Each side wall of a shielded RJ45 opening needs a part that touches the plug's metal shell and joins it to the jack's body, so 1,000,000 are wanted a year. From the jack's face back to 8.5 mm, the wall stands about 6.0 mm from the middle plane and has a groove 3.5 mm high, narrowing to 3.3 mm, with its floor at 6.45 to 6.55 mm. From 8.5 to 12.5 mm the groove is 4.72 mm high, widening to 4.80 mm; an insulating cheek covers it 0.45 mm above its floor, and a plastic header closes its end. The plug is about 11.7 mm wide and slides in from the front 750 times without catching on the part, which goes in from the rear.

The room is about half a millimetre deep, so I use a bowed leaf of phosphor bronze strip, 0.15 mm thick, stamped and nickel plated.

The foot is 4.8 mm high and fits tightly in the narrowing groove, which holds it and makes the contact with the body. Its rear end turns in by 0.2 mm to butt on the header, so the plug can't push the leaf back. The cheek keeps the foot from tipping out.

Ahead of the foot the leaf narrows to 2.6 mm, clear of the groove's 3.3 to 3.5 mm. Its crest, 4 mm behind the face, stands about 0.3 mm into the opening. A plug of 11.7 mm therefore presses it back by about 0.2 mm. The front tip is rounded and dips to the groove's floor, below the wall's surface, where the plug passes over it.

The model, in FreeCAD:

```python
"""Shield spring."""

import FreeCAD as App
import Part
from FreeCAD import Vector

PLUG_STOP = 8.5
HEADER_Y = 12.5
BOARD_Y = 13.9
SPRING_T = 0.15
SPRING_W = 2.6
SPRING_R = 1.5
SPRING_BOW = 0.68
SPRING_CREST = 4
SPRING_TIP = 1.8
SPRING_FOOT_W = 4.8
SPRING_HEEL = 11.3
SPRING_KICK = 0.2
FIT = 0.05


def strip(corners, radii, thickness, width):
    """A bent strip, from its middle line and inside radii."""
    points = [Vector(0, y, z) for y, z in corners]
    normals = [(b - a).normalize().cross(Vector(1, 0, 0)) for a, b in zip(points, points[1:])]
    normals = [normals[0], *normals, normals[-1]]
    offsets = [(m + n) * (thickness / 2 / (1 + m.dot(n))) for m, n in zip(normals, normals[1:])]
    right = [p + o for p, o in zip(points, offsets)]
    left = [p - o for p, o in zip(points, offsets)]

    profile = Part.Face(Part.makePolygon(right + left[::-1] + right[:1]))
    profile.translate(Vector(-width / 2, 0, 0))
    body = profile.extrude(Vector(width, 0, 0))
    for i, radius in enumerate(radii, start=1):
        inside, outside = right[i], left[i]
        if normals[i].cross(normals[i + 1]).x > 0:  # the strip turns left
            inside, outside = outside, inside
        for p, r in ((inside, radius), (outside, radius + thickness)):
            edge = min(body.Edges, key=lambda e: e.CenterOfMass.distanceToPoint(p))
            body = body.makeFillet(r, [edge])
    return body


def spring_line():
    """Corners and inside radii of a shield spring, from its foot, which turns in to butt on the header; z = 0 is the groove's floor."""
    low = SPRING_T / 2
    return [(HEADER_Y - FIT, low + SPRING_KICK), (SPRING_HEEL, low), (SPRING_CREST, low + SPRING_BOW), (SPRING_TIP, low - 0.08)], [SPRING_R, SPRING_R]


plan = Part.makeBox(
    SPRING_W, BOARD_Y - SPRING_TIP, 4 * SPRING_BOW,
    Vector(-SPRING_W / 2, SPRING_TIP, -2 * SPRING_BOW),
)
tip_edges = [
    e for e in plan.Edges
    if e.BoundBox.ZLength > SPRING_BOW and e.CenterOfMass.y < SPRING_TIP + FIT
]
plan = plan.makeFillet(SPRING_W / 3, tip_edges)
foot = Part.makeBox(
    SPRING_FOOT_W, BOARD_Y - PLUG_STOP - FIT, 4 * SPRING_BOW,
    Vector(-SPRING_FOOT_W / 2, PLUG_STOP + FIT, -2 * SPRING_BOW),
)  # the foot

spring = strip(*spring_line(), SPRING_T, SPRING_FOOT_W).common(plan.fuse(foot).removeSplitter())

result = spring.removeSplitter()
Part.show(result)
```
